- Pressure shell that carries the outside instruments of an underwater vehicle rated to 300 m (3.0 MPa). 20 a year.
- Datum: aft end face, x forward. Seams at x = 0 and 400, 200 mm outside. At each, a 190 mm f7 spigot enters 35 mm, thickened to 191.8 mm over the first 13 mm from the seam, with O-rings 16 to 30 mm in and eight M5 countersunk screws 8 mm in; a 4 mm pin 5 mm in, below aft and on top in front.
- On top: strobe mast at 192 (30 mm foot); aerial mast at 267 (50 mm flange, 20 mm plug, four M4 on 40 mm); acoustic head at 346 (46 mm).
- Below: vent plug at 192 (up to 30 mm); Doppler head at 267 (70 mm, four M4 on 59 mm, face seal 40 mm inside, lead through the middle).
- Strobe mast, acoustic head and plug have M16 x 1 stems under 20 mm seal lands.
- Keep a 170 mm circle free inside.

Five fittings want flats, threads and seal bores in a round shell. In a 6 mm wall the aerial's flat would leave 3.5 mm, too little for a blind M4. So I bore this tube from thick 6061-T6 and leave 14 mm of wall from x = 170 to the forward seal bore. The bore there is 172 mm, clear of the chassis. Further aft the wall drops to 6 mm to save weight.

The M4 holes now end in solid metal, so no screw is a leak path. The M16 ports have a smooth 20 mm land 6 mm deep above their thread, where the O-ring seals before water reaches the thread.

Flats are milled from above and below, each 2 mm longer than its fitting. The acoustic head's flat runs about 5 mm over the forward seal bore and leaves 2 mm of wall there. I accept that, because the neighbour's spigot lies behind almost all of it.

CAD program (CadQuery, mm):

```python
"""Forward hull."""

import cadquery as cq

HULL_D = 200
HULL_R = HULL_D / 2
X_FORE_RING = 1700
X_BULKHEAD = 2100
WALL, FORE_WALL, THICK_FROM = 6, 14, 170  # the forward tube is thicker where it takes blind threads
SEAL_BORE = 190
SPIGOT = 35
SCREW_ROW, JOINT_SCREWS = 8, 8  # on the wet side of the seals
MOUTH, MOUTH_STEP, MOUTH_RAMP = 13, 2, 2.2  # a wider mouth lets the seals pass under the screw holes
KEY_ROW = 5
KEY_SLOT = 4.5
PRY_W, PRY_DEPTH, PRY_CORNER = 22, 2.5, 2.2  # notches for two levers, above and below at each end of a tube
EDGE = 0.5
SUNK = 0.2  # countersunk heads lie this far under the skin
PORT_D = 20
PORT_LAND = 6
PORT_THREAD = 16
X_TOWER = 1967
MAST_SEAT = 97.5
MAST_FLANGE_D = 50
MAST_PCD = 40
X_STROBE = 1892
STROBE_SEAT = 98.5
STROBE_D = 30
X_VACUUM, VACUUM_SEAT = X_STROBE, STROBE_SEAT  # on the belly, in the lee of the Doppler log
X_MODEM = 2046
MODEM_SEAT = 97
MODEM_D = 46
DOPPLER_SEAT = 95.5
DOPPLER_D = 70
DOPPLER_PCD = 59
LEAD_HOLE_D = 20
COARSE = {3: 0.5, 4: 0.7, 5: 0.8, 6: 1, 8: 1.25}  # ISO 261
CLEARANCE = {3: 3.4, 4: 4.5, 5: 5.5, 6: 6.6}  # ISO 273
TAP_DRILL = {3: 2.5, 4: 3.3, 5: 4.2, 6: 5, 8: 6.8}


def radial(x, r, angle=0):
    """On a hull at radius r, angle round from the top, z pointing out."""
    return cq.Location((0, 0, 0), (1, 0, 0), angle) * cq.Location((x, 0, r))


def row(x, r, count=JOINT_SCREWS):
    return [radial(x, r, (k + 0.5) * 360 / count) for k in range(count)]


def circle(place, pcd, count=4, start=45):
    return [
        place * cq.Location((0, 0, 0), (0, 0, 1), start + k * 360 / count) * cq.Location((pcd / 2, 0, 0))
        for k in range(count)
    ]


def turn(outline):
    """Round cutter about z from corners (along, diameter)."""
    points = [(d / 2, along) for along, d in outline]
    return cq.Workplane("XZ").polyline(points).close().revolve(360, (0, 0, 0), (0, 1, 0))


def cut_at(body, places, cutter):
    for place in places:
        body = body.cut(cutter.val().moved(place))
    return body


def tapped(thread, depth):
    """Blind thread, with room for the tap and a drill point below it."""
    d = TAP_DRILL[thread]
    deep = depth + 1.5 * COARSE[thread] + 0.1
    return turn([(0.5, 0), (0.5, thread), (-depth, thread), (-depth, d), (-deep, d), (-deep - 0.3 * d, 0)])


def cleared(screw, depth, sunk):
    """Clearance hole, countersunk for an ISO 10642 head that lies so far down."""
    d = CLEARANCE[screw]
    sink = round(2.24 * screw + 2 * sunk, 2)
    return turn([(0.5, 0), (0.5, sink + 1), ((d - sink) / 2, d), (-depth, d), (-depth, 0)])


def port(depth, land=PORT_LAND, d=PORT_D, thread=PORT_THREAD):
    """Seal bore with a 30 degree lead-in, and the thread below it."""
    below = [(-land, thread), (-depth, thread)] if land < depth else []
    return turn([(0, 0), (0, d + 1), (-0.87, d), (-land, d), *below, (-depth, 0)])


FORE_L = X_BULKHEAD - X_FORE_RING
MOUTH_R = (SEAL_BORE + MOUTH_STEP) / 2


def hull_tube(length, thick_from):
    bore, narrow, seal, seat = HULL_R - WALL, HULL_R - FORE_WALL, SEAL_BORE / 2, SPIGOT + 0.5
    body = (
        cq.Workplane("XY")
        .polyline([
            (0, HULL_R - EDGE),
            (EDGE, HULL_R),
            (length - EDGE, HULL_R),
            (length, HULL_R - EDGE),
            (length, MOUTH_R + EDGE),
            (length - EDGE, MOUTH_R),
            (length - MOUTH, MOUTH_R),
            (length - MOUTH - MOUTH_RAMP, seal),
            (length - seat, seal),
            (length - seat, narrow),
            (thick_from, narrow),
            (thick_from - 15, bore),
            (seat + MOUTH_RAMP, bore),
            (seat, seal),
            (MOUTH + MOUTH_RAMP, seal),
            (MOUTH, MOUTH_R),
            (EDGE, MOUTH_R),
            (0, MOUTH_R + EDGE),
        ])
        .close()
        .revolve(360, (0, 0, 0), (1, 0, 0))
    )
    screws = row(SCREW_ROW, HULL_R) + row(length - SCREW_ROW, HULL_R)
    body = cut_at(body, screws, cleared(5, 6, SUNK))

    notch = cq.Workplane("XY").rect(2 * PRY_DEPTH, PRY_W).extrude(-WALL).edges("|Z").fillet(PRY_CORNER)
    body = cut_at(body, [radial(x, HULL_R, angle) for x in (0, length) for angle in (0, 180)], notch)

    # A tube is keyed below at its aft end, and above at its front.
    slot = cq.Workplane("XY").slot2D(2 * KEY_ROW + 1 + KEY_SLOT, KEY_SLOT).extrude(-WALL)
    return cut_at(body, [radial(0, HULL_R, 180), radial(length, HULL_R)], slot)


TOWER_PLACE = radial(X_TOWER - X_FORE_RING, MAST_SEAT)
STROBE_PLACE = radial(X_STROBE - X_FORE_RING, STROBE_SEAT)
MODEM_PLACE = radial(X_MODEM - X_FORE_RING, MODEM_SEAT)
DOPPLER_PLACE = radial(X_TOWER - X_FORE_RING, DOPPLER_SEAT, 180)
VACUUM_PLACE = radial(X_VACUUM - X_FORE_RING, VACUUM_SEAT, 180)

tube = hull_tube(FORE_L, THICK_FROM)
for place, d in (
    (TOWER_PLACE, MAST_FLANGE_D),
    (STROBE_PLACE, STROBE_D),
    (MODEM_PLACE, MODEM_D),
    (DOPPLER_PLACE, DOPPLER_D),
    (VACUUM_PLACE, STROBE_D),
):
    tube = cut_at(tube, [place], cq.Workplane("XY").circle(d / 2 + 1).extrude(10))
tube = cut_at(tube, [STROBE_PLACE, MODEM_PLACE, VACUUM_PLACE], port(FORE_WALL))
tube = cut_at(tube, [TOWER_PLACE], port(FORE_WALL, land=FORE_WALL))
tube = cut_at(tube, circle(TOWER_PLACE, MAST_PCD), tapped(4, 7.2))
tube = cut_at(tube, circle(DOPPLER_PLACE, DOPPLER_PCD), tapped(4, 6.1))
tube = cut_at(tube, [DOPPLER_PLACE], cq.Workplane("XY").circle(LEAD_HOLE_D / 2).extrude(-11))

result = tube
```
